Background: a small post is clamped across a snapping steel strip, and this is the clamp's other half.
- The post's foot is 28 x 4 mm, with M1.6 threads at ±12.2 mm from its middle. Its end lands are the stops on which this piece seats.
- The screws are countersunk M1.6 x 4, with heads 3 mm across that stand 0.25 mm proud. They need at least 2 mm of thread in the post.
- A rubber liner, 18.5 x 4 mm, lies between this piece and the strip.
- In the middle of the outer face sits an M2 nut, 4 mm across flats and 1.6 mm high, for bench weights with a 2 mm long stud.
- Cords on the post pull with up to 80 N, which passes through this piece to the strip.
- Number a year: five.

A flat bar as long and wide as the foot, 28 x 4 mm, with R0.8 corners, is enough. It is cut by laser from 304 sheet, which can be soldered, then drilled and countersunk in a jig and tumbled.

At 1.5 mm thick it leaves the screws 4 - 0.25 - 1.5 = 2.25 mm of thread in the post. The holes are 1.8 mm, countersunk to 3 mm for the heads.

The 2.2 mm hole in the middle centres the nut on a pin during soldering. It also gives room to the weight's stud, which comes 0.4 mm through the nut. The hole takes more than half of the bar's width where it bends, so the nut is soldered all round and bridges it.

CAD program (build123d, mm):

```python
"""Post cap."""

from build123d import *

M2_CLEAR = 2.2
POST_L, POST_W, POST_T, POST_R, POST_PITCH = 28, 4, 1.5, 0.8, 24.4
CAP_CLEAR = 1.8
CAP_SINK = 3
CAP_SCREWS = [side * POST_PITCH / 2 for side in (-1, 1)]

with BuildPart() as cap:
    with BuildSketch():
        RectangleRounded(POST_L, POST_W, POST_R)
        Circle(M2_CLEAR / 2, mode=Mode.SUBTRACT)
    extrude(amount=POST_T)
    with Locations(*[(x, 0, POST_T) for x in CAP_SCREWS]):
        CounterSinkHole(CAP_CLEAR / 2, CAP_SINK / 2, POST_T, 90)

result = cap.part
```
